A toy's foot stands on rollers that may turn only forward. This part stops one roller from turning back; with four in a toy, we need 400,000 a year.

From the roller's axis and mid-width: its ratchet has ten teeth, between 2.75 and 3.55 mm radius, and is 2.8 mm wide. Soft treads of 4 mm radius start 1.6 mm to each side. The pivot is 6 mm behind and 4.2 above the axis: slots 2.2 mm wide, open downward, in two lugs with 7.9 between them, 1.6 thick at the front rollers and 1.2 at the rear ones. The sole closes the slots later. A fixed stop hangs 6.65 above the axis, 2.5 to 3.5 behind it.

At worst the whole toy, 3.4 N, pushes on one tread. The part must lift by itself for each passing tooth and fall back, also after the toy has lain upside down. There is no room for adjustment.

Gravity can do the work of a spring here, which saves four small springs a toy. So the part needs weight ahead of its pivot and little friction; I mould it in acetal with its pegs in one piece.

The finger reaches 5.3 mm forward to the ratchet and is 1.6 mm wide, to pass between the treads. The roller's push runs along the finger toward the pivot. Its lever about the roller is 2.4 mm, so the finger takes 3.4 × 4/2.4 = 5.7 N, mostly as compression.

A paddle, 6.6 mm wide, lies over the treads without touching them and adds weight ahead of the pivot. After about 19° of lift, twice what a tooth needs, it meets the stop, so the pawl cannot fall over backward.

The hub is 7.4 mm long, which leaves 0.25 at each lug, and the 2 mm pegs run loosely in their slots. The part is symmetric about its middle, where the mould parts.

CAD program (CadQuery, mm):

```python
"""Pawl. The origin is its pivot at mid-width, 6 behind the roller's axis and 4.2 above it; x runs to the rear, y up, z along the pivot."""

import math
import cadquery as cq

RIB_DRAFT = 0.55
SIDE_PLAY = 0.25  # of a link between two lugs
BAR_X0 = 22.7
BAR_T = 3
BAR_X1 = BAR_X0 + BAR_T
LUG_T = 1.6
ROLLER_X = 31.5
RATCHET_TEETH = 10
RATCHET_R0 = 2.75
RATCHET_R1 = 3.55
RATCHET_AT = 80
PAWL_AT, PAWL_D, PAWL_PEG_D, FINGER_W = (6, 4.2), 2.6, 2, 1.6  # from the roller's axis
PAWL_L = 2 * (ROLLER_X - BAR_X1 - LUG_T - 2 * SIDE_PLAY)
PAWL_WEIGHT = [(0, -0.4), (-3.6, 0.2), (-3.6, 1.3), (0, 0.9)]  # a paddle over the treads, which keeps the finger down


def tan(degrees):
    return math.tan(math.radians(degrees))


def polar(r, degrees):
    return r * math.cos(math.radians(degrees)), r * math.sin(math.radians(degrees))


root = cq.Vector(*polar(RATCHET_R0, RATCHET_AT))
ramp = cq.Vector(*polar(RATCHET_R1, RATCHET_AT - 360 / RATCHET_TEETH))
tip = root + (ramp - root) * 0.1 - cq.Vector(*PAWL_AT)

finger = (
    cq.Workplane("XY")
    .polyline([(tip.x, tip.y), (0, -PAWL_D / 2 + 0.2), (0, PAWL_D / 2 - 0.2), PAWL_WEIGHT[2], (tip.x + 0.2, tip.y + 1)])
    .close()
    .extrude(FINGER_W / 2, both=True)
)
hub = cq.Workplane("XY").circle(PAWL_D / 2).extrude(FINGER_W / 2, both=True)

weight = (
    cq.Workplane("XY", origin=(0, 0, FINGER_W / 2))
    .polyline(PAWL_WEIGHT[::-1])
    .close()
    .extrude(PAWL_L / 2 - 0.4 - FINGER_W / 2, taper=RIB_DRAFT)
)
boss_l = PAWL_L / 2 - FINGER_W / 2
boss = cq.Workplane(
    obj=cq.Solid.makeCone(PAWL_D / 2, PAWL_D / 2 - boss_l * tan(RIB_DRAFT), boss_l, cq.Vector(0, 0, FINGER_W / 2), cq.Vector(0, 0, 1))
)
peg = cq.Workplane("XY", origin=(0, 0, PAWL_L / 2)).circle(PAWL_PEG_D / 2).extrude(LUG_T)
side = boss.union(weight).union(peg)

result = finger.union(hub).union(side).union(side.mirror("XY"))
```
